- Job: the front part of a loose show platform; a robot stands on it and its weight helps to keep the robot upright.
- Datum: the robot's vertical axis, x forward, y to the left.
- Above: the robot's feet, held by eight M24 bolts on a 878 mm circle, in pairs at 13° to each side of 0°, 90°, 180° and 270°.
- Below: two tapped anchor plates reaching to radius 480, five lengthwise beams with 50 mm flanges, and two rows of cross ribs, at x = ±150, that lead the sideways tilt from the anchor plates into the beams. The outermost flanges end at y = ±1,070. The widest clear span between flanges is 484 mm.
- Behind: a second deck plate, which carries the platform on to x = -1,500.
- Platform limits: 2,600 long, 2,400 wide.
- Load: up to 12.2 kN m of tilt from the robot, as its shoulder speeds up; a fitter of 100 kg anywhere.
- Indoor halls, some splashes.
- 1,200 a year.

Weight is useful here, so plain S235 plate does two jobs: floor and ballast. At 9.53 mm thick and 1,380 x 2,140 mm it weighs about 220 kg.

A fitter in the middle of the widest span makes 981 x 0.484 / 4 = 119 N m. Spread over a 300 mm strip, that is 119,000 / (300 x 9.53² / 6) = 26 MPa.

The tilt puts up to 2 x 12,200 / (8 x 0.439) = 6.9 kN on a bolt. The threads are in the anchor plates, so the deck is only clamped and needs plain 26 mm holes.

The plate runs from x = -520 to 860. The joint with the rear plate thus lies 43 mm behind the anchor plates, and all eight holes are in one piece, laser-cut in one go. Its sides end flush with the outer beams, and it is welded to all five.

The part in CadQuery (millimetres):

```python
"""Front deck."""

import math
import cadquery as cq

CLEAR = {3: 3.4, 4: 4.5, 5: 5.5, 6: 6.6, 8: 9, 10: 11, 12: 13.5, 16: 17.5, 24: 26}
DECK_FRONT = 860
DECK_SEAM = -520
DECK_W = 2140
DECK_T = 9.53
FOOT_CIRCLE, FOOT_SPREAD = 878, 13


def polar(r, angle):
    return r * math.cos(math.radians(angle)), r * math.sin(math.radians(angle))


FOOT_BOLTS = [polar(FOOT_CIRCLE / 2, 90 * k + side * FOOT_SPREAD) for k in range(4) for side in (-1, 1)]

plate = (
    cq.Workplane("XY")
    .moveTo((DECK_SEAM + DECK_FRONT) / 2, 0)
    .rect(DECK_FRONT - DECK_SEAM, DECK_W)
    .extrude(DECK_T)
    .faces(">Z")
    .workplane(origin=(0, 0, 0))
    .pushPoints(FOOT_BOLTS)
    .hole(CLEAR[24])
)

result = plate
```
